- Holds an engine's coolant header tank above a fuel tank, close under the hood's roof.
- Below: the fuel tank's lid, a 6.35 mm steel plate. Datum: its front inboard corner.
- Above: the header tank's feet, 4 mm thick, 128.6 mm over the lid. Four M6 x 12 screws go down through them, at 35 and 359 mm behind the datum, and at 26 mm inboard and 69 mm outboard of it.
- The header tank's outlet points straight down, 307 mm behind the datum and 76 mm inboard. A hose of 28 mm diameter hangs from it and must stay free.
- Fuel fittings stand on the lid from 180 mm outboard of the datum.
- Load: 7.2 kg when full, shaken with up to 3 g.
- Warm engine bay; the screws can be reached from above only. 40 a year.

The header tank hangs half over the lid's edge, so the feet can't stand straight under it. I fold a bridge from one blank of 4.76 mm S235: a top of 370 x 130 mm and a leg at each end. The legs lean outboard on their way down, and their feet, 100 mm wide, stand wholly on the lid, 6 mm inside its edge. There they are welded.

The load is small, 212 N at 3 g. The thickness comes from the screws: nobody can hold a nut under the top, so the four M6 threads are cut in the plate itself, in a jig. 4.76 mm gives them nearly five turns.

The top's inboard edge stops 15 mm past the screws. That leaves 21 mm to the outlet hose. The legs end 106 mm outboard of the lid's edge, well clear of the fuel fittings.

CAD program (CadQuery, mm):

```python
"""Header stand."""

import cadquery as cq


def grid(xs, ys):
    return [(x, y) for x in xs for y in ys]


def both(size):
    return (-size, size)


T5 = 4.76
T6 = 6.35
T8 = 7.94
T19 = 19.05
FOLD_RADIUS = 1.1  # inside radius over thickness
TUBE = 76.2
RAIL_Z = 584
RAIL_TOP = RAIL_Z + TUBE / 2
DECK_RAIL_Z = RAIL_TOP + T19 + TUBE / 2
DECK_UNDER = DECK_RAIL_Z + TUBE / 2
DECK = DECK_UNDER + T8
TANK = (710, 340, 700)
HEADER_Z = 1565
HEADER_BOLTS = grid(both(162), (-20, 75))
HEADER_STAND = (185, (-35, 95), (12, 112))


def make_header_stand():
    """Stands on the fuel tank's lid. z = 0 is the stand's own top, 128.6 over the lid.
    x runs back and y outboard, from a point 197 behind the lid's front inboard corner and 6 inboard of it."""
    (half, top, foot), low = HEADER_STAND, DECK + T5 + TANK[2] + T6 - HEADER_Z
    radius = FOLD_RADIUS * T5
    leg = [(top[0], 0), (top[1], 0), (top[1], -15), (foot[1], low), (foot[0], low), (top[0], -15)]
    inside = (
        cq.Workplane("XY", origin=(0, 0, -T5))
        .rect(2 * (half - T5), 400)
        .extrude(low)
        .edges("|Y and >Z")
        .fillet(radius)
    )
    return (
        cq.Workplane("YZ")
        .polyline(leg)
        .close()
        .extrude(half, both=True)
        .edges("|Y and >Z")
        .fillet(radius + T5)
        .cut(inside)
        .copyWorkplane(cq.Workplane("XY"))
        .pushPoints(HEADER_BOLTS)
        .hole(6, T5)
    )


result = make_header_stand()
```
